Please give two M4 screws a thread inside a steel post. The post is a tube, 40 x 30 mm with a 1.5 mm wall, and stands upright on a robot. Its foot is the datum. A 3 mm gusset lies on one of the 30 mm wide faces. Countersunk M4 x 10 screws pass through gusset and wall in the middle of that face, at heights of 17 and 84 mm.

When someone pushes the robot's head, each screw is loaded crosswise with up to 900 N. Dealers undo the screws for repairs, and nobody can reach into the tube with a spanner. The thread carrier can only be put in from the open foot, before the frame is powder coated. Each robot has two such posts, so 2,000 carriers are needed a year.

The tube's wall is too thin to tap: 1.5 mm holds only two turns of M4. Loose nuts would have to be placed one by one, 84 mm up a closed tube.

One bar solves both. It is laser cut from 4 mm S235, tapped twice, and welded inside the post. Four millimetres hold nearly six turns, one diameter. Gusset, wall and bar add up to 8.5 mm, so the 10 mm screw uses the full thread.

At 16 mm wide, the bar slides easily into the tube, which is 27 mm across inside. It is 96 mm long and starts 1 mm above the foot, where the open end gives access for the weld. The threads then lie 16 and 13 mm from its ends. Both come from one laser program, so their 67 mm spacing matches the gusset. The corners are rounded by 2 mm.

The model, in build123d:

```python
"""Nut bar, drawn lying flat: y is the height above the post's foot, and z = 0 lies against the inside of the post's wall."""

from build123d import *

HALF_L = 270
TOP_Z = 358
FRAME_D = 30
FRAME_Y = -HALF_L + FRAME_D / 2
GUSSET_ROW = 375
NUT_BAR = (16, 96, 4)
POST_SCREWS = [(FRAME_Y, 442), (FRAME_Y, GUSSET_ROW)]


def holes(plane, spots, d, depth=10):
    """Holes that reach so deep to both sides of a plane."""
    with Locations(*[plane.location * Pos(*p) for p in spots]):
        Hole(d / 2, depth)


def shifted(spots, by):
    return [(x + by[0], y + by[1]) for x, y in spots]


with BuildPart() as piece:
    with BuildSketch(), Locations((0, NUT_BAR[1] / 2 + 1)):
        RectangleRounded(*NUT_BAR[:2], 2)
    extrude(amount=NUT_BAR[2])
    holes(Plane.XY, shifted(POST_SCREWS, (-FRAME_Y, -TOP_Z)), 4)

result = piece.part
```
